- Carries the front ends of a quadcopter's two cage plates above its flat hub, and is often first to hit a gate.
- Datum: hub top face on the centreline, x aft from the frame's middle, z up.
- Hub: M3 screws come up at x = -37.75, y = ±10.25, and stand 6 mm proud.
- Cage plates: flat inner faces at y = ±13. One M3 screw comes in through each at x = -32, z = 23, and stands 7 mm proud.
- A ribbon of eight wires, with plugs 10 mm wide, loops forward from two boards behind. It needs a free way at least 11 mm wide up to z = 18.
- Load: 50 N sideways at the plate screws, without lasting bend.
- As light as the threads allow; 200 a year.

The wires need a hole through the middle and the screws sit at the edges, so the shape is a portal: two posts and a bar across. It is milled from 6061 and tapped.

The posts are 5.5 mm square and leave an opening 15 mm wide and 18.5 mm high. If each takes 25 N at 23 mm height as a plain cantilever, the tapped foot sees 575 N mm on about 26 mm³, or 22 MPa. The hub screws, not bending, set the post size.

The bar is 9.5 mm high and runs 12 mm back, to surround the plate screws. Between them it is hollowed from behind, leaving a 2 mm roof and 7.5 mm of thread at each side. At the hollow's upper front corner the bevel thins the wall to 1.1 mm. The threads in the posts are 7 mm deep, for 6 mm of screw.

The upper front edge has a 6 mm bevel.

CAD program (build123d, mm):

```python
"""Nose. A portal that stands on the hub and carries the front ends of the side plates."""

from build123d import *

DECK_T = 2
CAGE_HALF = 13                  # from the middle to the inner face of each side plate
NOSE_PIN, NOSE_BOSS_R = (-32, 21), 5
NOSE_FRONT, NOSE_REAR, NOSE_POST, NOSE_BAR_H, NOSE_BEVEL = -40.5, -28.5, 5.5, 9.5, 6
NOSE_PIN_Z = DECK_T + NOSE_PIN[1]      # above the hub
NOSE_H = NOSE_PIN_Z + NOSE_BOSS_R
NOSE_THREAD, NOSE_PIN_THREAD, NOSE_ROOF = 7, 7.5, 2     # the bar is hollowed from behind between its threads
NOSE_HOLES = [(NOSE_FRONT + NOSE_POST / 2, j * (CAGE_HALF - NOSE_POST / 2)) for j in (-1, 1)]
UP = (Align.CENTER, Align.CENTER, Align.MIN)

bar, back = NOSE_H - NOSE_BAR_H, NOSE_FRONT + NOSE_POST
with BuildPart() as nose:
    with BuildSketch(Plane.XZ):
        Polygon((NOSE_FRONT, 0), (back, 0), (back, bar), (NOSE_REAR, bar), (NOSE_REAR, NOSE_H), (NOSE_FRONT + NOSE_BEVEL, NOSE_H),
                (NOSE_FRONT, NOSE_H - NOSE_BEVEL), align=None)
    extrude(amount=CAGE_HALF, both=True)
    with BuildSketch(Plane.YZ):
        RectangleRounded(2 * (CAGE_HALF - NOSE_POST), 2 * bar, 3.2)
    extrude(amount=NOSE_FRONT, mode=Mode.SUBTRACT)
    with BuildSketch(Plane.YZ):
        RectangleRounded(2 * (CAGE_HALF - NOSE_PIN_THREAD), 2 * (NOSE_H - NOSE_ROOF), 3.2)
    extrude(amount=back, mode=Mode.SUBTRACT)
    with Locations(*NOSE_HOLES):        # M3 from below
        Cylinder(3 / 2, NOSE_THREAD, align=UP, mode=Mode.SUBTRACT)
        Cylinder(2.5 / 2, NOSE_THREAD + 1.5, align=UP, mode=Mode.SUBTRACT)
    for j in (-1, 1):
        with Locations(Plane((NOSE_PIN[0], j * CAGE_HALF, NOSE_PIN_Z), z_dir=(0, -j, 0))):
            Hole(3 / 2)     # M3

result = nose.part
```
